- Closes the encoder's room at the back of a servo motor; taken off for service.
- Datum: the rear housing's flat rear face, z outward; x, y from the shaft axis, y up.
- That face's outline, right half, mirrored on the left: (33.1, 50.2), (33.1, 30.3), (40.8, 19.4), (45.9, 19.2), (45.9, −31.1), (33.3, −31.1), (19.2, −44), (18.8, −48.4).
- Its opening is mainly a circle of 82.6 mm.
- M3 threads at (±29.6, 36.6) and (±40, −25).
- A soft gasket 1 mm thick seals the joint and wants to be squeezed to 0.8.
- The encoder, 48 mm across, stands out to z 6.3 and must not be touched.
- Dust, knocks in transport, about 115 °C.
- 10,000 a year.

A flat lid would foul the encoder, which stands 6.3 mm proud of the joint. The cover therefore rises in a dome, whose inside lies at 8.4 mm and clears it by 2.1. A skin of about 2 mm in A380, 1.3 at its thinnest in the trough's outer wall, stands up to knocks and heat. It is die cast to size, holes included, so nothing is machined.

Screws that press on a soft gasket alone would dish the rim between them. Here a rim 1.1 mm wide, and a land 5.6 mm wide that runs out to it from the middle of each screw, bear metal to metal on the housing. The gasket lies in a recess 0.8 mm deep inside them, so its squeeze doesn't depend on the fitter's hand.

A round trough runs between rim and dome. It stiffens the plate, and its underside is a bead 82 mm across that dips 2.4 mm into the opening and centres the cover while the screws are started.

CAD program (CadQuery, mm):

```python
"""Cover. The gasket's seat is z = 0, which lies 0.8 outside the housing's rear face; the rim round it bears on the housing and sets the squeeze, and the bead under the trough centres it."""

import math
import cadquery as cq

DRAFT = 1.5  # outside of the castings
CLEAR = {2.5: 2.9, 3: 3.4, 4: 4.5, 5: 5.5}  # clearance holes
REAR_SIDE = [(33.1, 30.3, 2), (40.8, 19.4, 3), (45.9, 19.2, 2), (45.9, -31.1, 7), (33.3, -31.1, 3), (19.2, -44, 2), (18.8, -48.4, 2)]
CAVITY_D = 82.6
COVER_TOP, COVER_T = 47.6, 2
COVER_SCREWS = [(s * x, y) for s in (1, -1) for x, y in ((29.6, 36.6), (40, -25))]
SCREW_LAND, SCREW_LAND_WAYS = 5.6, (0, -45, 180, 225)  # under each cover screw: width, and the way to the rim
TROUGH_D, TROUGH_DEPTH, DOME_D, DOME_H, DOME_SLOPE, DOME_R = 80.6, 3.2, 74, 7.6, 53, 10
GASKET_GAP = 0.8
COVER_RIM = 1.1


def rise(length, angle):
    return length * math.tan(math.radians(angle))


def both_sides(half):
    """A closed outline from its right half, given from the top down."""
    return [*half, *[(-x, *rest) for x, *rest in reversed(half)]]


def outline(corners):
    """A sketch through corners (x, y), or (x, y, radius) where they are rounded."""
    points = [corner[:2] for corner in corners]
    sketch = cq.Sketch().polygon([*points, points[0]])
    for x, y, radius in (corner for corner in corners if len(corner) > 2):
        sketch = sketch.reset().vertices(cq.selectors.NearestToPointSelector((x, y, 0))).fillet(radius)
    return sketch.reset()


def inset(corners, by):
    """A clockwise outline of rounded corners, moved inward all round."""
    moved = []
    for before, (x, y, radius), after in zip([corners[-1], *corners], corners, [*corners[1:], corners[0]]):
        into = (cq.Vector(x, y) - cq.Vector(*before[:2])).normalized()
        out = (cq.Vector(*after[:2]) - cq.Vector(x, y)).normalized()
        shift = (into + out).cross(cq.Vector(0, 0, 1)) * (by / (1 + into.dot(out)))
        moved.append((x + shift.x, y + shift.y, radius + math.copysign(by, into.cross(out).z)))
    return moved


COVER_OUTLINE = both_sides([(REAR_SIDE[0][0], COVER_TOP, 2), *REAR_SIDE])
TROUGH_FLOOR, CROWN_TOP = COVER_T - TROUGH_DEPTH, COVER_T + DOME_H
CROWN = DOME_D / 2 - rise(CROWN_TOP - TROUGH_FLOOR, 90 - DOME_SLOPE)
COVER_SKIN = [(0, CROWN_TOP), (CROWN, CROWN_TOP, DOME_R), (DOME_D / 2, TROUGH_FLOOR, 1.5), (TROUGH_D / 2 - 0.9, TROUGH_FLOOR, 1.2), (TROUGH_D / 2, COVER_T, 0.5)]


def screw_lands():
    """A land runs from each screw to the cover's rim, and bears on the housing with it."""
    places = [
        cq.Location((x, y, 0), (0, 0, 1), way) * cq.Location((SCREW_LAND / 2, 0, 0))
        for (x, y), way in zip(COVER_SCREWS, SCREW_LAND_WAYS)
    ]
    return cq.Sketch().push(places).rect(SCREW_LAND, SCREW_LAND).reset()


bead, shift, under, ceiling = CAVITY_D / 2 - 0.3, rise(COVER_T, DOME_SLOPE / 2), TROUGH_FLOOR - COVER_T, CROWN_TOP - COVER_T
foot = cq.Workplane("XY", origin=(0, 0, -GASKET_GAP))
seat = foot.placeSketch(outline(inset(COVER_OUTLINE, COVER_RIM))).extrude(GASKET_GAP)
lands = foot.placeSketch(screw_lands()).extrude(GASKET_GAP)

plate_top = outline(inset(COVER_OUTLINE, rise(COVER_T, 2 * DRAFT))).moved(cq.Location((0, 0, GASKET_GAP + COVER_T)))
# half a section (radius, z), to be revolved about z
section = outline([
    *COVER_SKIN,
    (bead + 0.6, COVER_T),
    (bead + 0.6, 0),
    (bead, 0, 0.5),
    (bead - 0.3, under, 1.5),
    (DOME_D / 2 - shift, under, 3),
    (CROWN - shift, ceiling, DOME_R - COVER_T),
    (0, ceiling),
])
dome = cq.Workplane("XZ").placeSketch(section).revolve(360, (0, 0, 0), (0, 1, 0))
screw_hole = cq.Solid.makeCone(CLEAR[3] / 2, CLEAR[3] / 2 + 0.1, COVER_T)

cover = (
    foot.placeSketch(outline(COVER_OUTLINE), plate_top)
    .loft(ruled=True)
    .edges(">Z")
    .fillet(0.6)
    .cut(seat.cut(lands))
    .cut(foot.pushPoints(COVER_SCREWS).circle(CLEAR[3] / 2).extrude(GASKET_GAP))
    .cut(cq.Workplane("XY").circle(bead + 0.6).extrude(COVER_T))
    .union(dome)
    .cut(cq.Workplane("XY").pushPoints(COVER_SCREWS).eachpoint(screw_hole))
)

result = cover
```
